Loosens dust from a duct's steel floor inside a round sampling cup and pushes it to the rim.
- It sits on the leading edge of a flat steel arm, 1.5 mm thick, that turns at 90 rpm. Two arms make a pair, one scraper on each.
- That edge is convex: three arcs of 60° with radii of 6, 14 and 34 mm, from 3 mm off the centre to 38.8 mm.
- The arm's underside runs 1.5 mm above the floor, and its top must stay free.
- The cup's wall is at radius 39.9 mm and must not be touched.
- Contact must hold along the whole edge on a slightly uneven floor, with only 0.1 N m to turn the pair.
- 400 a year; replaced when worn.

A stiff edge would miss the hollows, so the blade is a thin strip of NBR that lays over on the floor. It is cut by laser as a straight strip, curved over a form and stuck to the arm. No mould is needed, and a worn one is cheap to renew.

The strip is 4 mm high. Its top is flush with the arm's, 1.5 mm is bonded to the edge, and 2.5 mm hangs free. As the arm runs 1.5 mm above the floor, the rubber lays over by 1 mm, and that takes up the unevenness.

It is 0.5 mm thick. Thin rubber presses lightly, which the small motor needs, and it bends round the tightest arc with a strain of only 0.25 / 6.25 = 4 %. The strip follows all three arcs to the arm's tip. There its outer face reaches radius 39.2 mm, 0.7 mm inside the cup's wall.

The part in CadQuery (millimetres):

```python
"""Scraper."""

import math
import cadquery as cq

SPIRAL_START, SPIRAL_ANGLE, SPIRAL_R, SPIRAL_TURN = 3, 50, (6, 14, 34), 60  # three arcs from that radius
BLADE_T = 0.5
BLADE_HEIGHT = 4


def polar(r, angle):
    return cq.Vector(r * math.cos(math.radians(angle)), r * math.sin(math.radians(angle)))


def spiral_points(ahead):
    """The start, then the middle and end of each arc, at a distance ahead of an arm's leading edge."""
    angle = 90 - SPIRAL_ANGLE  # from an arc's centre to its start
    points = [cq.Vector(SPIRAL_START, 0) + polar(ahead, angle)]
    for r in SPIRAL_R:
        centre = points[-1] - polar(r + ahead, angle)
        points.append(centre + polar(r + ahead, angle - SPIRAL_TURN / 2))
        angle -= SPIRAL_TURN
        points.append(centre + polar(r + ahead, angle))
    return [(p.x, p.y) for p in points]


def spiral_band(near, far):
    """The band between two distances ahead of an arm's leading edge, seen from above."""
    out = spiral_points(near)
    back = spiral_points(far)[::-1]
    band = cq.Workplane("XY").moveTo(*out[0])
    for middle, end in zip(out[1::2], out[2::2]):
        band = band.threePointArc(middle, end)
    band = band.lineTo(*back[0])
    for middle, end in zip(back[1::2], back[2::2]):
        band = band.threePointArc(middle, end)
    return band.close()


def make_scraper():
    """A rubber strip, stuck round an arm's leading edge; the pair lay over on the duct floor with about 3 N. z = 0 is its tip."""
    return spiral_band(0, BLADE_T).extrude(BLADE_HEIGHT)


result = make_scraper()
```
